- Body for two IEC 60320 C13 outlets, side by side at 24 mm, in a 230 V power strip.
- Mounts from the front in a steel panel 1.32 mm thick with its coat, through a window 48.9 x 33.8 mm.
- A cap closes the back, seated 15 mm behind the panel's front. It has a 2 mm flange with 2.6 mm holes at x −14.6 and 9.4, y ±13.3 from the body's centre, and slots 35.9 x 1.3 mm, 1.8 deep, at y ±3.5.
- Three brass contacts stand on the cap, each with a leaf pair 7 mm wide per outlet, rising 15.3 mm. The pairs spring shut to 0.3 mm and must be held ready for a 2 mm blade.
- Plugs pull with up to 50 N.
- Poles must stay apart, and the material must be flame-retardant.
- Hand assembly is scarce; 200,000 a year.

At 200,000 a year, fitted by hand, the body should need no screws. I mould it in flame-retardant PA6 with four snap arms, which side cores form in the long walls. Each arm is 8 mm wide, 1.5 thick and 11.4 long. Its barb sits 1.6 mm behind the flange, which leaves 0.28 mm over the coated panel, and catches 0.8 mm. Bending the arm by that much strains it 1.5 x 1.5 x 0.8 / 11.4² = 1.4 %, acceptable for nylon.

The 51 x 36 mm flange covers the window's edge by about 1 mm all round. The bosses are cored from behind to 1.5 mm walls, so they don't sink. Ribs of 1.4 mm part the poles, and their tongues run on into the cap's slots.

Guides 1.2 mm thick hold each leaf pair open at both ends of its 4.8 x 2.5 mm slot. Four 2.4 mm studs pass through the cap and are headed hot to 4.2 mm.

The part in FreeCAD (millimetres):

```python
"""Twin C13 outlet."""

import math

import FreeCAD as App
import Part
from FreeCAD import Vector

FLANGE_T, BOSS_Z, BOSS_H, LEAD_IN = 2.5, 4.5, 18, 0.3  # the bosses stand 2 proud of the flange
DRAFT, WALL, RIB, BOSS_TOP = 0.6, 1.5, 1.4, 2
MOAT_Z = BOSS_Z - BOSS_H
BACK_Z = MOAT_Z - WALL
TWIN = 24
TWIN_PLACES = [(-TWIN / 2, 0), (TWIN / 2, 0)]
C13_BOSS, C13_PINS, C13_SLOT = (15.8, 23, 1.5, 5), [(-2, -7), (-2, 7), (2, 0)], (4.8, 2.5)  # IEC 60320 C13
C13_FLANGE, C13_MOAT = (51, 36, 2), (22, 30.5, 3, 7)
C13_SHELL = (24.4, 33.5, 4.2, 7.7)
C13_HOLLOW = (12.8, 20, 0.5, 4.1)
C13_RIBS = [(0, y, C13_BOSS[0], RIB) for y in (-3.5, 3.5)]
ARM_X, ARM_W, ARM_L, ARM_SLIT, ARM_GAP = -2.6, 8, 13, 1.2, 1.6  # snap arms; the gap takes the coated panel and the swing of the barb
BARB = [(-0.5, 0), (0.95, 0), (0.95, 0.7), (-0.5, 8)]  # out from the shell, down from the arm's tip: a catch of 0.8
THROAT_Z = 13.4
GUIDE_T = 1.2
GUIDE = [(GUIDE_T / 2, BOSS_Z - BACK_Z), (GUIDE_T / 2, THROAT_Z - 0.5), (GUIDE_T / 4, THROAT_Z - 1.5)]
C13_GUIDE_L = 17
CAP_FLANGE_T = 2
TONGUE_T = 1
C13_TONGUES = [(0, y, 35.6, TONGUE_T) for _, y, _, _ in C13_RIBS]
STAKE_D, STAKE_PROUD, STAKE_HEAD = 2.4, 3.6, (4.2, 1.3, 0.8)  # studs of the body, hot-staked over the cap's flange; a head's diameter, height and round
C13_STAKES = [(x + ARM_X, y) for x, _ in TWIN_PLACES for y in (-13.3, 13.3)]


def block(length, width, height, x, y, z):
    """A box centred on x and y that stands on height z."""
    return Part.makeBox(length, width, height, Vector(x - length / 2, y - width / 2, z))


def bar(points, x, length):
    """A profile of (y, z) points, extruded along X and centred on x."""
    corners = [Vector(x - length / 2, y, z) for y, z in points]
    return Part.Face(Part.makePolygon(corners + corners[:1])).extrude(Vector(length, 0, 0))


def edges_at(shape, z):
    """The edges that lie at height z."""
    return [e for e in shape.Edges if all(abs(v.Z - z) < 1e-5 for v in e.Vertexes)]


def section(outline, inset, z):
    """The wire of an outline at height z, moved in by inset."""
    length, width, corner, key = outline
    if not corner:
        x, y = length / 2 - inset, width / 2 - inset
        points = [Vector(x, y, z), Vector(-x, y, z), Vector(-x, -y, z), Vector(x, -y, z)]
        return Part.makePolygon(points + points[:1])
    x, y = length / 2 - corner, width / 2 - corner  # centres of the corner arcs
    if key:
        k = key - (2 - math.sqrt(2)) * corner
        corners = [
            (x, y - k, 0, 45),
            (x - k, y, 45, 90),
            (-x, y, 90, 180),
            (-x, -y, 180, 270),
            (x - k, -y, 270, 315),
            (x, k - y, 315, 360),
        ]
    else:
        corners = [(x, y, 0, 90), (-x, y, 90, 180), (-x, -y, 180, 270), (x, -y, 270, 360)]
    arcs = [
        Part.makeCircle(corner - inset, Vector(cx, cy, z), Vector(0, 0, 1), a, b)
        for cx, cy, a, b in corners
    ]
    edges = []
    for arc, following in zip(arcs, arcs[1:] + arcs[:1]):
        edges.append(arc)
        edges.append(Part.makeLine(arc.valueAt(arc.LastParameter), following.valueAt(following.FirstParameter)))
    return Part.Wire(edges)


def tapered(outline, start, end, taper=DRAFT):
    """A prism that narrows from height start to height end."""
    slope = math.tan(math.radians(taper))
    sections = [section(outline, abs(z - start) * slope, z) for z in sorted((start, end))]
    return Part.makeLoft(sections, True, True)


def drafted(outline, start, end, ribs=(), edge=0):
    """A prism that narrows from height start to height end, where its edge may be rounded; ribs part it into chambers."""
    prism = tapered(outline, start, end)
    if edge:
        prism = prism.makeFillet(edge, edges_at(prism, end))
    for x, y, *size in ribs:
        prism = prism.cut(tapered((*size, 0, 0), end, start).translated(Vector(x, y, 0)))
    return prism


def socket(body, places, boss, hollow, ribs, pins, slot, guide_l):
    """The boss that stands in each moat, cored from behind, with its three slots, their lead-ins and the guides that centre the leaves."""
    chambers = drafted(hollow, BACK_Z, BOSS_Z - BOSS_TOP, ribs)
    for x, y in pins:
        profile = GUIDE[::-1] + [(-dy, z) for dy, z in GUIDE]
        chambers = chambers.cut(bar([(y + dy, BACK_Z + z) for dy, z in profile], x, guide_l))
    slots = Part.makeCompound([block(*slot, BOSS_H, x, y, MOAT_Z) for x, y in pins])
    funnel = tapered(
        (slot[0] + 2 * LEAD_IN, slot[1] + 2 * LEAD_IN, 0, 0), BOSS_Z, BOSS_Z - 2 * LEAD_IN, taper=45
    )
    funnels = Part.makeCompound([funnel.translated(Vector(x, y, 0)) for x, y in pins])
    pillar = drafted(boss, MOAT_Z, BOSS_Z, edge=0.6)
    for x, y in places:
        body = body.fuse(pillar.translated(Vector(x, y, 0)))
        for tool in (chambers, slots, funnels):
            body = body.cut(tool.translated(Vector(x, y, 0)))
    return body


def cap_seat(body, tongues, stakes, staked):
    """Tongues and studs on an outlet's back; the studs are moulded straight, and headed once the cap is on."""
    head_d, head_h, head_r = STAKE_HEAD
    stud_l = CAP_FLANGE_T + (0 if staked else STAKE_PROUD)
    stud = Part.makeCylinder(STAKE_D / 2, stud_l, Vector(0, 0, -stud_l))
    if staked:
        head_z = -CAP_FLANGE_T - head_h
        head = Part.makeCylinder(head_d / 2, head_h, Vector(0, 0, head_z))
        head = head.makeFillet(head_r, edges_at(head, head_z))
        stud = stud.fuse(head)
    for x, y in stakes:
        body = body.fuse(stud.translated(Vector(x, y, BACK_Z)))
    for x, y, *size in tongues:
        body = body.fuse(block(*size, WALL, x, y, BACK_Z - WALL))
    return body


staked = True

wall_y = C13_SHELL[1] / 2
body = block(*C13_FLANGE[:2], FLANGE_T, 0, 0, 0)
upright = [e for e in body.Edges if abs(e.Vertexes[0].Z - e.Vertexes[1].Z) > 1]
body = body.makeFillet(C13_FLANGE[2], upright)
body = body.makeFillet(0.6, edges_at(body, FLANGE_T))
body = body.fuse(drafted((TWIN, C13_BOSS[1], 1, 0) if False else (TWIN, C13_BOSS[1], 1, 0), 0, BACK_Z))  # web between the two shells
shell = drafted(C13_SHELL, 0, BACK_Z)
moat = drafted(C13_MOAT, FLANGE_T, MOAT_Z, edge=0.5)
for x, y in TWIN_PLACES:
    body = body.fuse(shell.translated(Vector(x, y, 0)))
for x, y in TWIN_PLACES:
    body = body.cut(moat.translated(Vector(x, y, 0)))
body = socket(body, TWIN_PLACES, C13_BOSS, C13_HOLLOW, C13_RIBS, C13_PINS, C13_SLOT, C13_GUIDE_L)
body = cap_seat(body, C13_TONGUES, C13_STAKES, staked)

arm = block(ARM_W, 4, ARM_L, 0, 0, -ARM_GAP - ARM_L)
slit = block(ARM_W + 2 * ARM_SLIT, 4, ARM_L, 0, 0, -ARM_L).cut(arm)
for x, _ in TWIN_PLACES:  # four snap arms catch behind the panel
    for s in (-1, 1):
        barb = bar([(s * (wall_y + dy), -ARM_GAP - dz) for dy, dz in BARB], x + ARM_X, ARM_W)
        body = body.cut(slit.translated(Vector(x + ARM_X, s * wall_y, 0))).fuse(barb)

result = body.removeSplitter()
Part.show(result)
```
